A hydraulic cylinder pushes a sliding carriage out by 250 mm and pulls it back. The carriage has its own guides, so the rod must drive it along the stroke without steering it sideways. Design the fitting between the two. It is used in pairs, one from each face of the carriage plate, and we need 240 a year.

Along the rod's axis, with zero at the plate's near face: the plate is 15 mm thick and has a 26 mm hole. The rod is 28 mm across, ends at -6 and has an M16 thread 30 deep in its end. With the cylinder shut, the near fitting sits inside a 40.4 mm hole in the hull wall, and the cylinder's nose ends at -8. The cylinder pushes with up to 62 kN and pulls with 50 kN. Wet and muddy.

The fitting must pass force along the rod and leave the plate free across it. Each thimble is a turned C45 sleeve with a rim, bored 17.5 mm for an M16 screw, and zinc plated against the wet.

The sleeve is 24 mm across in the 26 mm hole, so the rod can shift 1 mm any way before it touches. Each nose is 7.75 mm long. The pair meets in the middle of the plate, and the screw clamps sleeve against sleeve instead of squeezing the carriage.

The rim is 38 mm across, which leaves 1.2 mm round it in the hull's hole, and 6 mm thick to fill the space before the rod. Pushing with 62 kN, it bears on the ring between 26 and 38 mm, 603 mm², at about 103 MPa.

Two noses of 7.5 mm would add up to exactly the plate's nominal 15 mm and leave it no play between the rims. A coat of paint or a plate on the thick side would be nipped and lose its float. The noses of 7.75 mm add up to 15.5 mm, which leaves 0.5 mm of play at the nominal thickness. Rolled plate can be thicker still, so the thickness is checked at fitting, paint included, and a plate over 15.3 mm is ground down where a rim bears.

CAD program (CadQuery, mm):

```python
"""Rod thimble. Two of them are clamped to the rod, and hold the carrier plate between their rims.

z = 0 is the rim's outer face, and the nose points along +z. For the near thimble that face lies against the rod's end, at -6 from the plate's near face.
"""

import cadquery as cq

CLEAR = {3: 3.4, 4: 4.5, 5: 5.5, 6: 6.6, 8: 9, 10: 11, 12: 13.5, 16: 17.5}
THIMBLE_D = 24
THIMBLE_RIM = 38
THIMBLE_T = 6
CARRIER_T = 15
END_PLAY = 0.5  # of the plate between the two rims

end = THIMBLE_T + (CARRIER_T + END_PLAY) / 2

result = (
    cq.Workplane("XY")
    .circle(THIMBLE_D / 2)
    .extrude(end)
    .faces(">Z")
    .edges()
    .chamfer(0.5)
    .union(cq.Workplane("XY").circle(THIMBLE_RIM / 2).extrude(THIMBLE_T))
    .cut(cq.Workplane("XY").circle(CLEAR[16] / 2).extrude(end))
)
```
